The user of a sausage stuffer turns its crank some 46 times a load, often with greasy hands. The grip must spin on its pin and not in the palm.

Measured from the crank arm's face:
- steel pin, 10 mm shank, fixed in the arm;
- underside of the pin's head at 84.6 mm; the head is 19 mm across and 4 mm thick;
- the pin is put in from the outer end, before it is fixed to the arm.

The pin's head must not touch the hand. The hand pushes with up to 50 N. The grip is washed with detergent. Make 20,000 a year.

A palm wants about 90 mm of length, and the pin's head fits inside a 24.5 mm diameter. Polypropylene, injection moulded, stands detergent and runs on steel without grease.

A solid grip would sink and cool slowly, so it is a tube with a wall of about 3.5 mm. Bore and outside both taper by half a degree, which keeps the wall even and lets the core out.

It turns on two places far apart. At the arm, a 3 mm floor has a 10.3 mm hole round the shank. At the outer end, a 19.3 mm recess runs round the pin's head. The head catches a narrow ledge 84 mm from the arm end, which keeps the grip on with 0.6 mm of end play. The recess is 6 mm deep, so the head lies below the rim and away from the hand. The outer edges are rounded to 1.5 mm.

CAD program (CadQuery, mm):

```python
"""Grip. Spins on the pin's shank at the arm, and on its head at the far end."""

from math import radians, tan
import cadquery as cq

GRIP_D, GRIP_L, GRIP_EDGE_R = 24.5, 90, 1.5
GRIP_PLAY, GRIP_FLOOR, GRIP_RECESS, GRIP_LEDGE = 0.3, 3, 6, 0.8
PIN_D = 10
PIN_HEAD_D = 19
GRIP_PARTING = GRIP_L - 3
DRAFT = 1
LEAN = 0.15


def slope(angle):
    return tan(radians(angle))


def turned(*profile):
    """A body of revolution about z, from its (radius, z) corners; a third value rounds that corner."""
    points = [corner[:2] for corner in profile]
    section = cq.Sketch().polygon(points + points[:1])
    for r, z, radius in (corner for corner in profile if any(corner[2:])):
        section = section.vertices(cq.selectors.NearestToPointSelector((r, z, 0))).fillet(radius).reset()
    return cq.Workplane("XZ").placeSketch(section).revolve(360, (0, 0, 0), (0, 1, 0))


r, seat, taper = GRIP_D / 2, GRIP_L - GRIP_RECESS, GRIP_L * slope(DRAFT / 2)
hole, bore, recess = (PIN_D + GRIP_PLAY) / 2, PIN_HEAD_D / 2 - GRIP_LEDGE, (PIN_HEAD_D + GRIP_PLAY) / 2

result = turned((hole, 0), (r - taper, 0, GRIP_EDGE_R), (r, GRIP_PARTING), (r, GRIP_L, GRIP_EDGE_R), (recess + LEAN, GRIP_L),
              (recess, seat), (bore, seat), (bore - taper, GRIP_FLOOR, GRIP_EDGE_R), (hole + LEAN, GRIP_FLOOR))
```
